On the shaft of a small servo motor in a robot's elbow goes a pinion that drives the forearm's roll. Distances are from the motor's mounting face. The shaft is Ø8 and 25 mm long, with a flat 0.5 mm deep from 4 mm outward and a Ø11 collar up to 3 mm. The mating wheel has 56 teeth of module 1 at 20° pressure angle, 41.5 mm away, from 18.5 to 26.5 mm. Just beyond, at 26.5 mm, begins a Ø54 flange on the wheel's axis. The motor is inserted with its pinion on, through the Ø30 bore that also seats its pilot. Peak torque is 1.44 N m and speed reaches 5,900 rpm, reversing, in grease. Make 800 a year.

The centre distance asks for 2 × 41.5 - 56 = 27 teeth, so the tip diameter is 29 mm. That passes the Ø30 bore, with 0.5 mm all round.

The teeth run from 16 to 25.5 mm. They mesh over 7 mm and stop 1 mm short of the Ø54 flange; the tips reach to its radius, so longer teeth would risk rubbing. Tooth force is 1.44 / 0.0135 = 107 N, about 107 / (7 × 0.35) = 44 MPa in bending.

A Ø20 hub from 5.5 to 16 mm clears the shaft's collar and holds an M4 set screw at 9.5 mm, which bears on the shaft's flat. At peak the flat carries about 1.44 / 0.0035 = 410 N.

The steel is 16MnCr5: turned, tapped, hobbed and hardened on the teeth only, so that the thread stays tough. The bore is ground last, because at this speed run-out becomes noise. A 0.5 mm radius joins hub and teeth.

The part in CadQuery (millimetres):

```python
"""J4 pinion."""

import math
import cadquery as cq

LEAD = 0.5  # lead-in chamfer


def polar(r, angle):
    return r * math.cos(math.radians(angle)), r * math.sin(math.radians(angle))


def flank(module, teeth, backlash):
    """One side of a tooth of 20 degrees pressure angle: (radius, degrees from the tooth's middle), root to tip."""
    pitch = module * teeth / 2
    base, root, tip = pitch * math.cos(math.radians(20)), pitch - 1.25 * module, pitch + module

    def roll(r):
        angle = math.acos(min(base / r, 1))
        return math.tan(angle) - angle

    half = (math.pi * module / 2 - backlash) / (2 * pitch) + roll(pitch)
    return [(r, math.degrees(half - roll(r))) for r in (root, (root + pitch) / 2, pitch, (pitch + tip) / 2, tip + 0.25 * module)]


def tooth_gap(module, teeth, backlash, z0, z1):
    """The room between two teeth, centred on +x."""
    side = [(r, 180 / teeth - angle) for r, angle in flank(module, teeth, backlash)]
    left, right = ([polar(r, way * angle) for r, angle in side] for way in (1, -1))
    return (
        cq.Workplane("XY", origin=(0, 0, z0))
        .moveTo(*left[0])
        .spline(left[1:], includeCurrent=True)
        .lineTo(*right[-1])
        .spline(right[-2::-1], includeCurrent=True)
        .close()
        .extrude(z1 - z0)
    )


def cut_teeth(piece, module, teeth, z0, z1):
    """Spur teeth; one of them stands on +x."""
    gap = tooth_gap(module, teeth, BACKLASH, z0, z1).val()
    gaps = cq.Workplane("XY").polarArray(0, 180 / teeth, 360, teeth).eachpoint(lambda loc: gap.moved(loc))
    return piece.cut(gaps)


J4_SHAFT = 8
J4_MODULE, J4_TEETH = 1, 27  # the pinion passes the seat of its motor's pilot
BACKLASH = 0.08
J4_PINION_START = 5.5
J4_PINION_TEETH = (16, 25.5)
J4_HUB = 20
J4_SET_SCREW = (10, 0, 9.5)

bore, hub, tip = J4_SHAFT / 2, J4_HUB / 2, J4_MODULE * (J4_TEETH + 2) / 2
bottom, (shoulder, top) = J4_PINION_START, J4_PINION_TEETH

pinion = (
    cq.Workplane("XZ")
    .moveTo(bore + LEAD, bottom)
    .lineTo(hub - LEAD, bottom)
    .lineTo(hub, bottom + LEAD)
    .lineTo(hub, shoulder - LEAD)
    # A sharp inside corner would crack in the quench.
    .tangentArcPoint((LEAD, LEAD), relative=True)
    .lineTo(tip - LEAD, shoulder)
    .lineTo(tip, shoulder + LEAD)
    .lineTo(tip, top - LEAD)
    .lineTo(tip - LEAD, top)
    .lineTo(bore + LEAD, top)
    .lineTo(bore, top - LEAD)
    .lineTo(bore, bottom + LEAD)
    .close()
    .revolve(360, (0, 0, 0), (0, 1, 0))
)
pinion = pinion.cut(cq.Workplane("YZ", origin=J4_SET_SCREW).circle(4 / 2).extrude(-7))
pinion = cut_teeth(pinion, J4_MODULE, J4_TEETH, *J4_PINION_TEETH)

result = pinion
```
